The search coil of a small robot needs a carrier that holds winding, solder pins and lead dead still, because any movement looks like a find.

Coil: 100 turns of 0.2 mm enamelled wire, 45 mm mean diameter, as low as possible. It ends on two pins, 1 mm thick and 8 mm long. From them a twisted pair, about 2 mm thick, must be tied with a 2.5 mm wide cable tie well above the winding.

The carrier sits in a plastic bowl with a spherical inside of 39.5 mm radius, centred 31.5 mm above the seat. The seat is a 14 mm boss with a D-shaped key, 8 mm across, flat 3 mm from centre, 1.6 mm high, tapped M3 for a nylon screw. A circuit board hangs 25.9 mm above the seat, with screw heads 1.6 mm below it.

10 a year. No metal besides wire and pins.

A bobbin, pin bosses and a tall tie post in one piece would be awkward to machine, so I print it in PA12 powder.

The winding groove is 3.5 mm wide on a 43 mm root. One hundred turns need about 5.3 mm², and a 2 mm build-up gives 7 mm² with the outside at 47 mm. The groove starts 2.5 mm above the seat. The lower edge tapers from 50 to 46 mm and follows the bowl with a 0.5 mm gap.

A 2 mm web joins the bobbin to a 12 mm hub, 4 mm high. Its D-shaped socket has 0.25 mm of play round the key and is 0.25 mm deeper than the key, so the former rests on the boss.

A 2 mm notch leads the wire ends to two bosses, whose 1.3 mm holes leave room to bond the pins. The saddle stands 19 mm high, 13 mm above the winding, with a 3.2 x 1.8 mm window for the tie.

CAD program (OpenSCAD, mm):

```openscad
// Coil former. A bobbin on a web; the winding's ends pass a notch to two solder pins, and the lead is tied down on a saddle

$fn = 96;
eps = 0.01;

bowl_r = 42.5;
bowl_wall = 3;
key_d = 8;
key_flat = 3;
key_h = 1.6;
key_play = 0.25;
former_d = 50;
former_bore = 39;
former_foot_d = 46;
former_h = 7.5;
former_web = 2;
former_gap = 0.5;
former_hub_d = 12;
former_hub_h = 4;
former_hole_d = 3.6;
terminals = [[-16, 2.5], [-16, -2.5]];
terminal_in = 4;
terminal_hole_d = 1.3;
terminal_boss_d = 4.4;
terminal_boss_h = 5;
wire_notch_w = 2;
saddle = [6, 4, 19];  // carries the coil's lead high above the winding
saddle_at = [-9, -8];
saddle_turn = -45;
saddle_bar = 2.5;
tie_window = [3.2, 1.8];
coil_root_d = 43;
coil_w = 3.5;
coil_z = 2.5;
former_z = bowl_r - sqrt(pow(bowl_r - bowl_wall - former_gap, 2) - pow(former_foot_d / 2, 2));
former_cone_h = bowl_r - sqrt(pow(bowl_r - bowl_wall - former_gap, 2) - pow(former_d / 2, 2)) - former_z;


module key_outline(play) {
    difference() {
        circle(d = key_d + 2 * play);
        translate([key_flat + play, -key_d / 2])
            square(key_d);
    }
}

module bobbin() {
    difference() {
        rotate_extrude()
            polygon([
                [0, 0],
                [former_foot_d / 2, 0],
                [former_d / 2, former_cone_h],
                [former_d / 2, coil_z],
                [coil_root_d / 2, coil_z],
                [coil_root_d / 2, coil_z + coil_w],
                [former_d / 2, coil_z + coil_w],
                [former_d / 2, former_h],
                [former_bore / 2, former_h],
                [former_bore / 2, former_web],
                [0, former_web]
            ]);
        translate([-former_d, -wire_notch_w / 2, terminal_boss_h])
            cube([former_d, wire_notch_w, former_h]);
    }
}

module tie_saddle() {
    translate(saddle_at)
        rotate(saddle_turn)
            difference() {
                translate([-saddle[0] / 2, -saddle[1] / 2, 0])
                    cube(saddle);
                translate([-tie_window[0] / 2, -saddle[1] / 2 - eps, saddle[2] - saddle_bar - tie_window[1]])
                    cube([tie_window[0], saddle[1] + 2 * eps, tie_window[1]]);
            }
}

difference() {
    union() {
        bobbin();
        for (at = terminals)
            translate(at)
                cylinder(d = terminal_boss_d, h = terminal_boss_h);
        tie_saddle();
        cylinder(d = former_hub_d, h = former_hub_h);
    }
    for (at = terminals)
        translate([at[0], at[1], terminal_boss_h - terminal_in])
            cylinder(d = terminal_hole_d, h = terminal_in + eps);
    translate([0, 0, -eps])
        linear_extrude(key_h + key_play + eps)
            key_outline(key_play);
    translate([0, 0, -eps])
        cylinder(d = former_hole_d, h = former_hub_h + 2 * eps);
}
```
